- Passes a gearmotor's torque to the internal teeth of a pool robot's wheel.
- Datum: the outer face of the pinion's bush, on the bush's axis; outward is positive, in mm.
- Ring gear: PP with 30% glass, 92 teeth, module 2, 20°, axis 75 away. Its teeth reach in to radius 90.3 and run from +2 to +31, with their tips sloped over the first 2. Their gaps are 0.2 over half a pitch at mid-length, and each flank closes outward by 0.6°.
- Bush: acetal, bore 16.45 at the face, narrowing inward by 0.6° a side to −26.5.
- Motor shaft: 8 across, ending at −18, with a 3 × 14 cross pin at −24.5. The motor housing stands at −33.5.
- A ring on the wheel turns past at +16.1.
- Wheel speed 25 rpm from 135 rpm at the motor; 0.92 N m peak.
- The shaft's seal must see no tooth load.
- Gritty pool water; 40,000 a year.

135 to 25 rpm asks for 5.4:1, so 92/5.4 gives 17 teeth, which also fits the 75 mm centre distance. Acetal runs wet against the ring and the bush, but the ring's glass and the pool's grit wear its teeth, and acetal wears faster on acetal than on most other plastics. A run in gritty water has to show how long teeth and shank last.

- At 0.92 N m the teeth carry 54 N. They are 14 mm wide and overlap the ring's at full height over about 9.5 mm, which gives about 21 MPa at the root, 2.7 mm thick, if one tooth takes the load at its tip, 4.5 mm up, and the load spreads evenly. Sharp root corners could double that, to 42 MPa, and acetal yields at some 65 MPa, so the corners are rounded by 0.4 mm; the ring's tips stay 0.8 mm off the root.
- The teeth start 0.2 mm thin and taper outward by 0.9° a flank. With the ring's gaps that gives 0.7 to 0.8 mm of backlash. Their outer tips are sloped to find the mesh.
- To keep tooth load off the seal, the 16 mm shank runs in the bush, and the shaft has 0.4 to 0.5 mm of room all round in a 9 mm bore.
- Torque enters through a 3.8 mm slot over the cross pin. The 3 mm pin turns about 3° in it before it bears, so each end presses with about 70 N on its outer edge alone. At first that is far over acetal's yield, so the edges bed in by up to a tenth of a millimetre until they have enough to bear on. The run in gritty water has to show that the dents stop there. The bush around it keeps the pin from sliding out.
- The slot and the shaft's bore end 1 mm beyond the pin and the shaft's end, and the pinion stands 0.3 mm off the bush's face. So the bush takes a push from the wheel's ring, and pin and shaft end then keep 0.7 mm of room. With the slot's floor on the pin, the push would land on the motor's shaft, and a shaft that stands too far out would use up the 0.6 mm gap to that ring. The wall between the bore and the outer hollow is 2 mm thick.
- The middle is cored from both ends for even walls.

CAD program (FreeCAD, mm):

```python
"""Drive pinion. Floats on the motor's shaft, and is driven by the cross pin in its slot.

z points outward from the inner ends of the teeth, which lie 1.5 mm outside the bush's outer face. GEAR_X, SLEEVE_IN, SLEEVE_SEAT, DRIVE_PIN_X and DRIVE_TIP count from the robot's middle, where that face is at 165.5."""

import math
import FreeCAD as App
import Part
from FreeCAD import Vector

THIN = 2
DRAFT = 0.6
GAP = 0.3  # seams and running fits
PIN_D = 3
MODULE = 2
GEAR_TEETH = 17
BACKLASH = 0.4
TOOTH_LEAD = 2
ROOT_R = 0.4  # sharp corners could double the stress at the root
GEAR_X, GEAR_W, SHANK_D = 167, 14, 16
SLEEVE_D, SLEEVE_IN, SLEEVE_SEAT = 21, 139, 163.5
SHAFT_D = 8
DRIVE_PIN_X = 141
DRIVE_TIP = 147.5
SHAFT_ROOM = 1  # beyond the pin and the shaft's end, so that the bush takes a push from the ring


def slope(length, angle=DRAFT):
    return abs(length) * math.tan(math.radians(angle))


def rect(u, v, z):
    """A rectangle about the z axis, reaching u and v to each side."""
    return Part.makePolygon([Vector(-u, -v, z), Vector(u, -v, z), Vector(u, v, z), Vector(-u, v, z), Vector(-u, -v, z)])


def post(d, start, end):
    """A round boss or core pin, d across at start and narrowing toward end."""
    return Part.makeCone(d / 2, d / 2 - slope(end - start), abs(end - start), Vector(0, 0, start), Vector(0, 0, end - start))


def polar(radius, angle, z):
    return Vector(radius * math.cos(math.radians(angle)), radius * math.sin(math.radians(angle)), z)


def tooth_gap(start, end):
    """The root between the feet of two flanks: it lies ROOT_R deeper, and is rounded into both."""
    along = (end - start).normalize()
    inward, part_way = Vector(-along.y, along.x, 0), ROOT_R * math.sqrt(0.5)
    first = [start, start + along * (ROOT_R - part_way) + inward * part_way, start + along * ROOT_R + inward * ROOT_R]
    last = [end - along * ROOT_R + inward * ROOT_R, end - along * (ROOT_R - part_way) + inward * part_way, end]
    return [Part.Arc(*first).toShape(), Part.LineSegment(first[2], last[0]).toShape(), Part.Arc(*last).toShape()]


def teeth(count, root, tip, play, level, grow=0.0):
    """An involute tooth outline at 20 degrees, with one tooth on +x; play thickens each tooth on the pitch circle."""
    pressure, pitch = math.radians(20), MODULE * count / 2
    base = pitch * math.cos(pressure)

    def involute(r):
        return math.sqrt(max(r * r / base**2 - 1, 0)) - math.acos(min(base / r, 1))

    def half(r):
        return math.degrees((math.pi * MODULE / 2 + play + 2 * grow) / (2 * pitch) + involute(pitch) - involute(r))

    radii = [(root + ROOT_R + grow, root + ROOT_R), (pitch, pitch), (tip + grow, tip)]

    def flank(step, way):
        return [polar(r, 360 * step / count + way * half(at), level) for r, at in radii]

    edges = []
    for k in range(count):
        up, down, following = flank(k, -1), flank(k, 1), flank(k + 1, -1)
        edges += [
            Part.Arc(*up).toShape(),
            Part.LineSegment(up[2], down[2]).toShape(),
            Part.Arc(*down[::-1]).toShape(),
            *tooth_gap(down[0], following[0]),
        ]
    return Part.Wire(edges)


def gear(count, shank_end, hollow_end):
    """Teeth from z = 0, on a hollow shank that runs in a gear bush"""
    pitch, collar = MODULE * count / 2, SLEEVE_SEAT + THIN + GAP - GEAR_X
    outlines = [teeth(count, pitch - 1.25 * MODULE, pitch + MODULE, -BACKLASH / 2, z, -slope(z, 0.9)) for z in (0, GEAR_W)]
    part = Part.makeLoft(outlines, True, True)
    lead_at = Vector(0, 0, GEAR_W - TOOTH_LEAD)
    lead = Part.makeCylinder(pitch + MODULE, TOOTH_LEAD, lead_at)
    lead = lead.cut(Part.makeCone(pitch + MODULE, pitch - MODULE / 2, TOOTH_LEAD, lead_at))
    part = part.cut(lead)
    part = part.fuse(post(SLEEVE_D + 2, 0, collar)).fuse(post(SHANK_D, collar, shank_end - GEAR_X))
    return part.cut(post(SLEEVE_D + 2, GEAR_W, 2.2)).cut(post(SHANK_D - 6, 2.2, hollow_end - GEAR_X))


end = SLEEVE_IN - THIN - GEAR_X
pinion = gear(GEAR_TEETH, SLEEVE_IN - THIN, DRIVE_TIP + 3)

# shaft hole and its lead-in
pinion = pinion.cut(post(SHAFT_D + 1, end, DRIVE_TIP + SHAFT_ROOM - GEAR_X))
mouth = (SHAFT_D + 0.7) / 2
pinion = pinion.cut(Part.makeCone(mouth + 0.7, mouth, 0.7, Vector(0, 0, end)))

# slot for the cross pin
slot_end = DRIVE_PIN_X + PIN_D / 2 + SHAFT_ROOM - GEAR_X
narrowing = slope(slot_end - end)
slot = Part.makeLoft([
    rect(SHANK_D, PIN_D / 2 + 0.4, end),
    rect(SHANK_D - narrowing, PIN_D / 2 + 0.4 - narrowing, slot_end),
], True, True)
pinion = pinion.cut(slot)

result = pinion
Part.show(result)
```
